- Holds a floor scrubber's squeegee bar, and must let it go rearward when it catches on something.
- Datum: the suction hose's centre and the tops of the bar's two bosses; y rearward.
- Bosses: 26 mm across, at x ±90.6, y −5. M8 hand knobs clamp from above.
- Hose cuff: 46 mm across, upright, passes through this level.
- Tilt pin: 20 mm, along y, 30 mm above the bosses. Its collar ends at y −49.
- Tilt stops: two fixed cheeks, x ±58 to ±64, y −90 to −66, come down ahead of the pin's collar. They need a flat face 25 mm below the pin's axis.
- Two castors: M10 stems at x ±124, y −82.
- A link and its lug, 22 mm wide, move through this level at x 0, ahead of y −60.
- The lifting arm's two sides, x ±51 to ±57, dip through this level ahead of y −88 when the bar is raised.
- Load: 300 N at the bar's tip, 491 mm out.
- Wet; cleaned by hand. 600 a year.

The bar, the castors and the tilt stops all want one level plate, and the pin wants an upright one. A single 5 mm S235 sheet with one flange folded up gives both. Its thickness puts the top face 25 mm below the pin, where the stops expect it.

The knobs sit in 9 mm slots that are open to the rear. Friction holds the bar at work, and a hard catch slides it out with its knobs. A rear notch 60 mm wide lets the hose cuff leave the same way.

The front is open between x ±50, for the moving link. On each side of that opening a wing reaches under the stop cheeks. The flange is 88 mm wide, with 6 mm of relief on each side so the fold runs clean. Its 20.2 mm hole takes the pin, which is welded in.

The flange round the pin is the weak place under a tip knock, because only the fold below supports it. 300 N at 491 mm twist it with 147 N·m. In a section of 88 x 5 mm alone that is about 210 MPa of shear, and S235 yields at about 136 MPa, so a bare flange would bend for good. An 8 mm S235 plate, as wide and high as the flange, therefore backs its rear face. It is welded along the seam all round, and down to the level plate with a 5 mm fillet, for which the notch leaves 6 mm. Its lower edge is bevelled by 6 mm to clear the bend, and the hose cuff stands 13 mm behind it. Flange and plate share the twist, and the shear stays under 70 MPa. The pin goes through both, so its designer is asked to make it 8 mm longer, to y −36. It still needs a pull test.

CAD program (build123d, mm):

```python
"""Carrier. The bar's knobs clamp in slots that are open to the rear, so that it breaks away on impact.

The brief's datum lies at x 0, y 1200, z 75 here; y is rearward and z is up.
"""

import math
from build123d import *

HANG = (Align.CENTER, Align.CENTER, Align.MAX)
X, Y, Z = Vector(1, 0, 0), Vector(0, 1, 0), Vector(0, 0, 1)
SIDES = (-1, 1)


def sin(a):
    return math.sin(math.radians(a))


def cos(a):
    return math.cos(math.radians(a))


CLEAR = {3: 3.2, 5: 5.5, 6: 6.6, 8: 9, 10: 11}  # holes for screws
WELD_GAP = 0.2
BUSH_FLANGE, BUSH_PLAY = 1, 0.5
ARC_R = 800
ARC_Y = 400
TIP_ARC = 34.5
KNOB_ARC = 6.5
HINGE_AT, HINGE_BAR = Vector(0, 975, 105), (24, 50)
ARM_L = 140
ROCKER_AT = HINGE_AT + Y * ARM_L
ROCKER_Y = (1093, 1148)
ROCKER_BUSH = (20, 23, 16, 30)
CARRIER_Y, CARRIER_Z, CARRIER_T = ROCKER_Y[1] + 3, 75, 5
BACKING_T = 8  # the plate behind the flange takes most of a tip knock's twist
CASTORS = [(s * 124, 1118) for s in SIDES]


def outline(*corners):
    """A face through corners (u, v) or (u, v, radius)."""
    with BuildSketch(mode=Mode.PRIVATE) as shape:
        Polygon(*[c[:2] for c in corners], align=None)
        for c in corners:
            if len(c) > 2 and c[2]:
                fillet(shape.vertices().sort_by_distance(Vector(c[0], c[1], 0))[0], c[2])
    face = shape.sketch.face()
    return face if face.normal_at().Z > 0 else -face


def symmetric(*corners):
    """The outline whose right half has these corners."""
    return outline(*corners, *[(-c[0], *c[1:]) for c in corners[::-1] if c[0]])


def slot(a, b, width):
    """A slot between two centres."""
    a, b = Vector(a), Vector(b)
    with BuildSketch(mode=Mode.PRIVATE) as shape:
        with Locations((a + b) / 2):
            SlotCenterToCenter((b - a).length, width, rotation=math.degrees(math.atan2(b.Y - a.Y, b.X - a.X)))
    return shape.sketch.face()


def at(point, z=Z, x=None):
    """The place at a point, with its z axis along z."""
    z = Vector(z).normalized()
    x = Vector(x) if x is not None else X if abs(z.X) < 0.9 else Y
    return Location(Plane(point, x_dir=x - z * x.dot(z), z_dir=z))


def lift(place, by):
    return place * Pos(0, 0, by)


def along_y(face, y0, y1, mode=Mode.ADD):
    """Extrudes a face that is drawn in x and z."""
    extrude(Plane.XZ.offset(-y0) * face, y1 - y0, dir=Y, mode=mode)


def along_z(face, z0, z1, mode=Mode.ADD):
    extrude(Plane.XY.offset(z0) * face, z1 - z0, dir=Z, mode=mode)


def holes(places, d, depth, over=0):
    """Holes from each place down its z axis."""
    with Locations(*[lift(p, over) for p in places]):
        Cylinder(d / 2, depth + over, align=HANG, mode=Mode.SUBTRACT)


def holes_y(points, d, y0, y1):
    holes([at((x, y1, z), Y) for x, z in points], d, y1 - y0)


def holes_z(points, d, z0, z1):
    holes([Pos(x, y, z1) for x, y in points], d, z1 - z0)


def bend(start, end, one, other, r, t):
    """The bend about the axis from start to end, between the two flats whose outer faces look along one and other."""
    a, b = Vector(start), Vector(end)
    section = Face(Wire.make_polygon([a + one * r, b + one * r, b + one * (r + t), a + one * (r + t)]))
    revolve(section, Axis(a, one.cross(other)), one.get_angle(other))


KNOBS_AT, TIPS_AT = ([(s * ARC_R * sin(a), ARC_R * cos(a)) for s in SIDES] for a in (KNOB_ARC, TIP_ARC))
EAR_X = HINGE_BAR[1] + BUSH_PLAY + BUSH_FLANGE
ROCKER_X = EAR_X + CARRIER_T + BUSH_PLAY + BUSH_FLANGE

(knob_x, knob_y), (castor_x, castor_y), t = KNOBS_AT[1], CASTORS[1], CARRIER_T
knob_y += ARC_Y
half, fold, foot, wing, notch = 44, CARRIER_Y + 2 * t, CARRIER_Z + 2 * t, ROCKER_AT.Y + 5, 30
with BuildPart() as carrier:
    along_z(symmetric(
        (half + 6, fold), (half + 6, wing, 4), (ROCKER_X + 16, wing, 10), (castor_x - 22, castor_y - 22, 20), (castor_x + 24, castor_y - 22, 20), (castor_x + 24, castor_y + 22, 20),
        (knob_x + 24, knob_y + 18, 10), (notch, knob_y + 18, 10), (notch, ARC_Y + ARC_R - notch, notch - 2)), CARRIER_Z, CARRIER_Z + t)
    bend((-half, fold, foot), (half, fold, foot), -Z, -Y, t, t)
    along_y(symmetric((half, foot), (half, ROCKER_AT.Z + 22, 20)), CARRIER_Y, CARRIER_Y + t)
    with BuildPart(mode=Mode.PRIVATE) as backing:  # welded on; its bevel clears the bend
        along_y(symmetric((half, CARRIER_Z + t), (half, ROCKER_AT.Z + 22, 20)), CARRIER_Y + t, CARRIER_Y + t + BACKING_T)
        chamfer(backing.edges().sort_by_distance(Vector(0, CARRIER_Y + t, CARRIER_Z + t))[0], t + 1)
    add(backing.part)
    holes_y([(0, ROCKER_AT.Z)], ROCKER_BUSH[0] + WELD_GAP, CARRIER_Y, CARRIER_Y + t + BACKING_T)
    for s in SIDES:
        along_z(slot((s * knob_x, knob_y), (s * knob_x, knob_y + 40), CLEAR[8]), CARRIER_Z, CARRIER_Z + t, Mode.SUBTRACT)
    holes_z(CASTORS, CLEAR[10], CARRIER_Z, CARRIER_Z + t)

result = carrier.part
```
